Two angular contact bearings, 8 mm outside and 5 mm long together, carry the thrust of a small ball screw, up to 184 N either way, and this piece holds them in an aluminium bore of 9.5 mm that a slot 5.8 mm wide opens along the bottom. Measured from the bore's front shoulder, which has an 8.5 mm hole, the bearings end at 5.7 mm, where a threaded ring clamps their outer rings. The inner rings (4.9 mm outside) turn with the screw, whose 4.4 mm collar reaches forward past the shoulder, the outer rings start at 6.6 mm, and a rubber stop of 8 × 5.5 mm is bonded on the front; 3,000 a year, indoors, greased.

Straight in the slotted bore, an 8 mm bearing would lack support over about a quarter of its rim. A closed sleeve bridges the slot. It is turned in 303 stainless, with bore, shoulder and outside in one chucking, so the bearings run true.

The outside is 9.47 mm, a sliding fit, which leaves a wall of 0.73 mm round the bearings. The front wall is 0.7 mm thick, which puts their end at 5.7 mm. It overlaps the bore's shoulder, so a pull passes from the outer ring through the wall into the housing.

The sleeve is only 5.4 mm long. The bearings stand 0.3 mm proud, so the threaded ring clamps them and not the sleeve.

Inside 6.8 mm the wall is relieved by 0.15 mm, so it touches only the outer ring and stays off the balls' cage. The 5.2 mm hole clears the inner ring by 0.15 mm and the screw's collar by 0.4 mm all round, so both turn free.

CAD program (CadQuery, mm):

```python
"""Bearing seat."""

import cadquery as cq

EDGE_BREAK = 0.1
LEAD_IN = 0.3
PLAY = 0.03
SEAT_BORE = 9.5
BEARING_D = 8
RING_LAND = 6.8
SEAT_WALL, SEAT_L, SEAT_HOLE, SEAT_RELIEF = 0.7, 5.4, 5.2, 0.15

outside, relief = SEAT_BORE - PLAY, SEAT_WALL - SEAT_RELIEF

result = (
    cq.Workplane("XY")
    .circle(outside / 2).extrude(SEAT_L)
    .faces("<Z").edges().chamfer(EDGE_BREAK)
    .cut(cq.Workplane("XY").circle(SEAT_HOLE / 2).extrude(SEAT_L))
    .cut(cq.Workplane("XY", origin=(0, 0, relief)).circle(RING_LAND / 2).extrude(SEAT_L))
    .cut(cq.Workplane("XY", origin=(0, 0, SEAT_WALL)).circle(BEARING_D / 2).extrude(SEAT_L))
    .faces(">Z").edges(cq.selectors.RadiusNthSelector(0)).chamfer(LEAD_IN)
)
```
